A spindle motor is cooled by a fan on the rear of its shaft, which must move an estimated 20 l/s against about 700 Pa at 18,000 rpm, drawing in air of up to 40 °C along the axis and throwing it outward into a cowl. The fan is carried by a knurled aluminium hub, 18 mm across and 10.2 mm long, which is clamped between a 31 mm nut at its front face and a 15 mm washer at its rear; that clamping must not pass through the fan. Measured from the hub's front face, the cowl's 50 mm inlet ring ends 17 mm to the rear, and the cowl leaves a circle of 67 mm round the fan; 3,000 a year.

At 64 mm diameter the rim runs at 60 m/s. Ideally, radial blades then give 1.2 × 60² = 4.3 kPa, well over the 700 Pa asked, which leaves room for losses; the flow needs a test. A free ring of this plastic at that speed would carry 1,360 × 60² = 5 MPa, which glass-filled PA6 stands easily.

The fan is injection moulded over the hub, and the knurl carries the torque. The sleeve round the hub stops 0.5 mm short of both hub faces, so the clamping goes through metal and cannot creep loose.

Eight straight blades stand on a 2 mm disc. They are radial, so the centrifugal pull acts along their 22 mm length and not across their 1.8 mm thickness. With 0.8° of draft they leave the mould along the axis without slides. They end 16 mm from the hub's front face, 1 mm from the inlet ring, so little air slips back.

The part in FreeCAD (millimetres):

```python
"""Fan."""

import math

import FreeCAD as App
import Part
from FreeCAD import Vector

SHAFT_END = 196.5
FAN_X = 186.5
HUB_D = 18
HUB_L = SHAFT_END - FAN_X + 0.2
FAN_D, FAN_BACK, FAN_WALL, BLADES, BLADE_T, BLADE_H = 64, 0.5, 2, 8, 1.8, 16


def half_section(outside, inside):
    """The face between two lists of (diameter, z), to revolve about Z."""
    points = [Vector(d / 2, 0, z) for d, z in outside + inside[::-1]]
    return Part.Face(Part.makePolygon(points + points[:1]))


def blade_outline(z, inset):
    """The slot of the blade on +x at height z, drawn in by inset."""
    middle = (FAN_D + HUB_D) / 4
    reach = ((FAN_D - HUB_D) / 2 - 1 - BLADE_T) / 2
    x1, x2 = middle - reach, middle + reach
    r = BLADE_T / 2 - inset
    a, b = Vector(x1, -r, z), Vector(x2, -r, z)
    c, d = Vector(x2, r, z), Vector(x1, r, z)
    return Part.Wire([
        Part.LineSegment(a, b).toShape(),
        Part.Arc(b, Vector(x2 + r, 0, z), c).toShape(),
        Part.LineSegment(c, d).toShape(),
        Part.Arc(d, Vector(x1 - r, 0, z), a).toShape(),
    ])


face, boss, top = FAN_BACK + FAN_WALL, HUB_D + 2 * FAN_WALL, HUB_L - FAN_BACK
section = half_section([(FAN_D, FAN_BACK), (FAN_D - 0.1, face), (boss + 2.4, face), (boss + 0.4, face + 1), (boss, top)],
                       [(HUB_D, FAN_BACK), (HUB_D, top)])
hub = section.revolve(Vector(0, 0, 0), Vector(0, 0, 1), 360)

inset = (BLADE_H - face + 1) * math.tan(math.radians(0.8))
blade = Part.makeLoft([blade_outline(face - 1, 0), blade_outline(BLADE_H, inset)], True, True)
blades = [blade.rotated(Vector(0, 0, 0), Vector(0, 0, 1), i * 360 / BLADES) for i in range(BLADES)]

result = hub.multiFuse(blades).removeSplitter()
Part.show(result)
```
